- Closes one side of a robot's wrist and helps to hold a keypad.
- Datum: Z is the wrist's pitch axis. The tool axis runs along Y at X = 88, Z = 0. This half lies below Z = 0.
- Forearm hub: 45 mm radius about Z, turning, below Z = -12. Above it sits a fixed ring that widens from 45.4 mm radius at Z = -11.65 to 48 mm at Z = -1, and ends at Z = 0.
- Tool end: a sleeve of 43 mm radius turns beyond the seam at Y = -55.
- Casting inside, about the tool axis: 36.6 mm radius from Y = -13.5 to 4, then 33 mm up to Y = 31. The drive stands out of it: 28 mm radius behind; towards the tool, 33 mm to Y = -21.5, 31 mm to Y = -39 and 39 mm from there on.
- Keypad: an oval of 78 × 56 mm in a plane through (88, 72), sloping 11.3° down towards +X. Its rim stands out 1.5 mm all round and lies 2.45 to 4.55 mm under that plane.
- Four 2.9 × 19 tapping screws enter from this side at (48, 32), (126.4, 44), (124.4, -32) and (44, 61). The first and last pass 5 mm lugs.
- Finger pressure on the keys; indoors. 1,500 a year.

The keypad should need no screws of its own, so the two wrist halves trap it between them. This half carries half of the oval window. Its edge is 5.3 mm thick, with a 2.2 mm groove for the keypad's 2.1 mm rim. Because the oval is widest at the parting, the groove leaves the mould without a slide.

Left solid for about 10 mm beside the window, this edge would be over twice as thick as the wall, so it would sink and might hold voids. Pockets therefore run on from the groove's floor to about 2.4 mm from the outer side, and leave 1.4 to 2.5 mm above and below. They taper by 0.5 to 0.6° a face into the edge, and the ribs between them, up to 1.4 mm thick, stand along the pull, so they need no slide either.

The shell is PC-ABS with a 2.4 mm wall and is pulled along -Z. Its body is an oval about 86 to 91 mm wide round the tool axis, clear of the casting and flush with the tool sleeve. Its end stops 0.35 mm short of the seam's middle.

Towards the forearm it is cut back to 45.7 mm radius, so the hub turns with 0.7 mm of room. Round the fixed ring 0.15 mm is enough.

The screws have 3.3 mm holes, and their heads sit in 6 mm wells, 7 mm from the parting.

CAD program (FreeCAD, mm):

```python
"""Wrist inner shell."""

import FreeCAD as App
import Part
from FreeCAD import Vector
from math import copysign, cos, dist, hypot, pi, radians, sin, tan

WRIST_OFFSET = 88
WRIST_R = 45
WALL = 2.4
GAP = 0.35  # from a shell's end to the middle of a running seam
DRAFT, END_DRAFT = 1.0, 0.6
HUB_SEAM = 12  # seam of the forearm's hub, below Z = 0
TOOL_SEAM = 55  # seam of the tool sleeve, from the wrist pitch axis
WRIST_SCREW = WRIST_R - 7.2
BOSS_D, BOSS_SINK_D, BOSS_WEB = 8.4, 6, 3.6
BOSS_HEAD = 7  # from the parting to the floors of the sunken holes
BOSS_CLEAR = 3.3
EAR_T = 5
WRIST_BODY = [(-70, 45, 131, 43, 2), (-38, 45, 131, 43, 2), (-14, 43, 134, 45, 2), (34, 43, 134, 45, 2), (60, 42, 133, 41, 2.1), (92, 42, 131, 31, 2.3)]
WRIST_WEB = ((10, 52, 123), (48, -33, 228), 25, 11)  # upper edge, lower edge, thickness on the cap's side and on the forearm's
KEYPAD_AT, KEYPAD_TILT = (WRIST_OFFSET, 72), 11.3
WRIST_SECTIONS = [(0, 45, -59, 131, -59), (5, 40, -30, 131, -30), (14, 30, 14, 133, 14), (20, 30, 46, 133, 40), (29, 30, 77.5, 133, 57), (33, 38, 80.7, 138, 60.7), (35, 38, 81.9, 138, 61.9)]
# x, y, web: the way to the nearest wall, ear: whether a lug sits here
WRIST_BOSSES = [(48, 32, None, True), (WRIST_OFFSET + WRIST_SCREW + 0.6, 44, 0, False),
                (WRIST_OFFSET + 36.4, -32, 0, False), (44, 61, 123, True)]
RING_R = 48
KEYPAD = (39, 28, 2.3)  # half length, half width, fullness

X_AXIS, Z_AXIS = Vector(1, 0, 0), Vector(0, 0, 1)


def blend(a, b, size):
    """Distance to two bodies that are joined by a fillet."""
    return min(a, b) - max(size - abs(a - b), 0) ** 2 / size / 4


def trim(a, b, size):
    """Distance to what two bodies have in common, with its edge rounded."""
    return -blend(-a, -b, size)


def along(rows, t):
    """The row at t, on a curve through the given rows that never overshoots them."""
    t = min(max(t, rows[0][0]), rows[-1][0])
    k = min(sum(row[0] <= t for row in rows), len(rows) - 1)
    before, a, b, after = rows[max(k - 2, 0)], rows[k - 1], rows[k], rows[min(k + 1, len(rows) - 1)]
    step = b[0] - a[0]
    s, row = (t - a[0]) / step, []
    for i in range(1, len(a)):
        rate = (b[i] - a[i]) / step
        left = rate if before is a else (a[i] - before[i]) / (a[0] - before[0])
        right = rate if after is b else (after[i] - b[i]) / (after[0] - b[0])
        start = 2 * rate * left / (rate + left) if rate * left > 0 else 0
        end = 2 * rate * right / (rate + right) if rate * right > 0 else 0
        row.append(a[i] + step * s * (rate * s * (3 - 2 * s) + (1 - s) * ((1 - s) * start - s * end)))
    return row


def to_oval(x, z, x0, x1, half, n):
    """Distance to an oval from x0 to x1; n is 2 for an ellipse and more for a fuller one."""
    a = (x1 - x0) / 2
    u, v = abs(x - x0 - a) / a + 1e-9, abs(z) / half + 1e-9
    k = (u**n + v**n) ** (1 / n)
    return (k - 1) / hypot((u / k) ** (n - 1) / a, (v / k) ** (n - 1) / half)


def to_slope(x, y, x0, y0, facing):
    return (x - x0) * cos(radians(facing)) + (y - y0) * sin(radians(facing))


def wrist_form(x, y, z, rise=0):
    """The wrist: the drum round the tool axis with its sloping top, and the web that ties it to the drum round the pitch axis. rise: lifts that top."""
    upper, lower, front, back = WRIST_WEB
    web = trim(trim(to_slope(x, y, *upper) + z * z / 70, to_slope(x, y, *lower) + z * z / 70, 10), abs(x - 48) - 34 + z * z / 70, 10)
    web = trim(web, max(z - front, -z - back), 7)
    body = blend(to_oval(x, z, *along(WRIST_BODY, y)), web, 10)
    return trim(body, to_slope(x, y, *KEYPAD_AT, 90 - KEYPAD_TILT) - rise, 5)


def skin_section(form, a, b, wall, count=48):
    """The skin's outline, or that of the room behind its wall, in the upright plane through a and b."""
    inside = [p for k in range(21) if form(*(p := [u + (v - u) * k / 20 for u, v in zip(a, b)])) < -wall]
    middle = inside[len(inside) // 2]
    across = [(q - p) / dist(a, b) for p, q in zip(a, b)]

    def outside(x, y, z):
        d = form(x, y, z)
        if -2 * wall < d < 0:
            d /= max(hypot(form(x + 0.2, y, z) - d, form(x, y + 0.2, z) - d, form(x, y, z + copysign(0.2, z)) - d) / 0.2, 0.6)
        return d + wall

    def edge_point(angle):
        def at(r):
            return [m + r * (cos(angle) * u + sin(angle) * v) for m, u, v in zip(middle, across, (0, 0, 1))]

        near, far, d_near = 0, 0, -1
        while (d_far := outside(*at(far))) < 0:
            near, d_near, far = far, d_far, far + max(-0.7 * d_far, 2)
        for _ in range(4):
            r = near + (far - near) * d_near / (d_near - d_far)
            if (d := outside(*at(r))) < 0:
                near, d_near = r, d
            else:
                far, d_far = r, d
        return at(r)

    angles = [2 * pi * k / count for k in range(count + 1)]
    for _ in range(2):
        points = [edge_point(angle) for angle in angles]
        lengths = [0]
        for p, q in zip(points, points[1:]):
            lengths.append(lengths[-1] + dist(p, q))
        run = list(zip(lengths, angles))
        angles = [along(run, run[-1][0] * k / count)[0] for k in range(count + 1)]
    return [Vector(*edge_point(angle)) for angle in angles[:-1]]


def closed_curve(points):
    curve = Part.BSplineCurve()
    curve.interpolate(Points=points, PeriodicFlag=True, Parameters=[float(k) for k in range(len(points) + 1)])
    return Part.Wire([curve.toShape()])


def open_curve(points, start, end):
    """A cubic spline through evenly spaced points, with the given derivatives at its ends."""
    last = len(points) - 1
    poles = [points[0], points[0] + start * (1 / 3), *points[1:-1], points[-1] - end * (1 / 3), points[-1]]
    for _ in range(40):  # each pass brings the inner poles closer to the curve through the points
        for i in range(1, last):
            a = 1 / 4 if i == 1 else 1 / 6
            b = 1 / 4 if i == last - 1 else 1 / 6
            poles[i + 1] = (points[i] - poles[i] * a - poles[i + 2] * b) * (1 / (1 - a - b))
    curve = Part.BSplineCurve()
    curve.buildFromPolesMultsKnots(poles, [4] + [1] * (last - 1) + [4], [float(k) for k in range(last + 1)], False, 3)
    return curve.toShape()


def skin(wall=0):
    """The wrist's outer body, or with wall the room in it. The loft closes on the far side of the parting."""
    rows = WRIST_SECTIONS[:-2] if wall else WRIST_SECTIONS
    wires, n = [], 5
    for row in range(rows[-1][0] + 1):
        x0, y0, x1, y1 = along(rows, row)
        points = skin_section(wrist_form, (x0, y0, 0), (x1, y1, 0), wall)
        k = len(points) // 4
        p = points[k:] + points[:k]
        curve = open_curve(p[n : 1 - n], (p[n + 1] - p[n - 1]) * 0.5, (p[1 - n] - p[-1 - n]) * 0.5)
        wires.append(Part.Wire([curve, Part.makeLine(p[-n], p[0]), Part.makeLine(p[0], p[n])]))
    return Part.makeLoft(wires, True, False, False, 8)


def oval(x0, x1, half, n, z=0, count=32):
    """An oval face from x0 to x1; n is 2 for an ellipse and more for a fuller one."""
    a, points = (x1 - x0) / 2, []
    for k in range(count):
        c, s = cos(2 * pi * k / count), sin(2 * pi * k / count)
        size = (abs(c) ** n + abs(s) ** n) ** (-1 / n)
        points.append(Vector(x0 + a - a * c * size, -half * s * size, z))
    return Part.Face(closed_curve(points))


def polygon(points):
    return Part.makePolygon(points + points[:1])


def round_body(corners):
    """A round piece from its half section (radius, height)."""
    return Part.Face(polygon([Vector(r, 0, z) for r, z in corners])).revolve(Vector(0, 0, 0), Z_AXIS, 360)


def block(x0, x1, y0, y1, z0, z1):
    return Part.makeBox(x1 - x0, y1 - y0, z1 - z0, Vector(x0, y0, z0))


def turn(axis, angle):
    return App.Placement(Vector(0, 0, 0), App.Rotation(axis, angle))


def placed(shape, placement):
    return shape.transformed(placement.toMatrix())


def screw_pocket(d, floor, head_d, top, start=-2):
    """What a stepped core pin leaves: the shank's hole up to the floor, and the well of the head."""
    lean = tan(radians(END_DRAFT))
    taper = (floor - start) / 2 * lean
    return round_body([(0, start), (d / 2 - taper, start), (d / 2 + taper, floor), (head_d / 2, floor), (head_d / 2 + (top - floor) * lean, top), (0, top)])


def shell_bosses(bosses, within):
    """The screw bosses of the half shell, most of them tied to the wall by a web, and their sunken holes."""
    posts, holes = [], []
    lean = tan(radians(DRAFT))
    for x, y, way, ear in bosses:
        at = App.Placement(Vector(x, y, 0), App.Rotation(Z_AXIS, way or 0))
        foot = EAR_T / 2 if ear else -1
        post = Part.makeCone(BOSS_D / 2, BOSS_D / 2 + within * lean, within, Vector(0, 0, -foot), Vector(0, 0, -1))
        if way is not None:
            web = []
            for rise in (0.5, within - 1):
                half, z = BOSS_WEB / 2 + rise * lean, -foot - rise
                web.append(polygon([Vector(3, -half, z), Vector(13, -half, z), Vector(13, half, z), Vector(3, half, z)]))
            post = post.fuse(Part.makeLoft(web, True, True))
        posts.append(placed(post, at))
        holes.append(placed(screw_pocket(BOSS_CLEAR, BOSS_HEAD, BOSS_SINK_D, BOSS_HEAD + within), at * turn(X_AXIS, 180)))
    return posts, holes


def column_end(y):
    return placed(block(-80, 200, -70, 0, -80, 80), App.Placement(Vector(0, y + GAP, 0), App.Rotation(X_AXIS, END_DRAFT)))


# X runs down the slope of the keypad, Z out of it
KEYPAD_PLANE = App.Placement(Vector(*KEYPAD_AT, 0), App.Rotation(Z_AXIS, -KEYPAD_TILT) * App.Rotation(X_AXIS, -90))


def keypad_slab(tilt, z0, z1):
    return placed(block(-90, 90, -90, 90, z0, z1), KEYPAD_PLANE * turn(X_AXIS, tilt))


def keypad_prism(grow, z0, z1):
    length, width, n = KEYPAD
    face = oval(-length - grow, length + grow, width + grow, n, z0)
    return placed(face.extrude(Vector(0, 0, z1 - z0)), KEYPAD_PLANE)


def keypad_pockets():
    """They core out the edge beside the keypad's window, from the groove's floor to a wall's thickness from the skin, with ribs along the pull."""
    def behind_wall(height, wall):
        ends = [tuple(KEYPAD_PLANE.multVec(Vector(x, 0, height))) for x in (-50, 50)]
        return closed_curve(skin_section(lambda x, y, z: wrist_form(x, y, z, 9), *ends, wall))

    room = Part.makeLoft([behind_wall(-5, WALL), behind_wall(-2, WALL + 0.5)], True, True)  # further in above, where the skin's edge is rounded
    roof = keypad_slab(-END_DRAFT, -2.45, 20)
    floor = keypad_slab(END_DRAFT, -20, -4.55)
    ribs = []
    for x in range(-30, 31, 12):
        rib = polygon([Vector(x - 0.5, 10, -6), Vector(x + 0.5, 10, -6), Vector(x + 0.75, 40, -6), Vector(x - 0.75, 40, -6)])  # thicker towards the skin, for the pull
        ribs.append(placed(Part.Face(rib).extrude(Vector(0, 0, 6)), KEYPAD_PLANE))
    return room.cut([roof, floor, *ribs])


def make_wrist_inner_shell():
    posts, holes = shell_bosses(WRIST_BOSSES, 36)
    seat = [keypad_prism(0.15, -9, 3), keypad_prism(1.65, -4.6, -2.4), keypad_pockets()]  # the keypad's window, the groove for its rim and the pockets behind that
    room = skin(WALL).cut([keypad_slab(-DRAFT, -6, 20), *posts])
    neighbour = round_body([(0, -60), (WRIST_R + 0.7, -60), (WRIST_R + 0.7, -HUB_SEAM), (RING_R + 0.15, -1.2), (RING_R + 0.15, 5), (0, 5)])
    beyond = block(-400, 400, -400, 400, 0, 400)
    ends = [column_end(-TOOL_SEAM), keypad_slab(-DRAFT, -0.7, 20)]
    shell = skin().cut([beyond, *seat, neighbour])
    return shell.cut(room).cut(ends + holes).removeSplitter()


result = make_wrist_inner_shell()
Part.show(result)
```
